Please design the shaft that spaces the two plastic side brackets of a push-along nut collector. Each machine has two, so 12,000 a year.

Its ends stand in 27.4 mm round cups and butt on flat 3 mm plastic webs, 509 mm apart. An M6 rod runs through the middle and pulls the webs on to the shaft, with a 25 mm washer and nut outside each web. On one of the two shafts, loose plastic teeth with 27.4 mm bores must swing freely.

Somebody will pick up the whole machine by this shaft with a full basket: 315 N at mid-length. It works outdoors, and the machine has to stay light.

Light weight, weather and a constant section point to an aluminium extrusion, 6063-T6, sawn square to 509 mm and black anodised. The outside is 26.9 mm, which leaves 0.5 mm in the cups and the teeth.

A plain tube with a 1.5 mm wall would be strong enough: 315 × 509 / 4 / 720 = 56 MPa. But its inner radius is 11.95 mm and the washer's outer radius 12.5 mm, so the nut would dish the plastic web into the open end. A 12 mm core on three 1.5 mm spokes therefore runs through the tube and backs the web round the rod. Its 7 mm bore also guides the rod from end to end during assembly. The spoke corners have 1 mm radii. The ends need no machining beyond the saw cut and deburring.

CAD program (CadQuery, mm):

```python
"""Cross shaft."""

import cadquery as cq

WEB = 3
PIPE = 26.9  # DN20 pipe for basket tubes and handle; the shafts have the same diameter
BRACKET_Z = 256
SHAFT_L = 2 * BRACKET_Z - WEB
SHAFT_WALL, CORE_D, CORE_BORE, SPOKES, SPOKE_CORNER = 1.5, 12, 7, 3, 1  # the core guides the rod and backs the web under the nut


def shaft_body(length):
    """An extruded tube with a core on spokes."""
    base = cq.Workplane("XY", origin=(0, 0, -length / 2))
    spokes = (
        base.polarArray(PIPE / 2, 0, 360, SPOKES)
        .rect(PIPE - CORE_BORE, SHAFT_WALL)
        .extrude(length)
    )
    voids = (
        base.circle(PIPE / 2 - SHAFT_WALL)
        .circle(CORE_D / 2)
        .extrude(length)
        .cut(spokes)
        .edges("|Z")
        .fillet(SPOKE_CORNER)
    )
    return base.circle(PIPE / 2).circle(CORE_BORE / 2).extrude(length).cut(voids)


length = SHAFT_L

result = shaft_body(length)
```
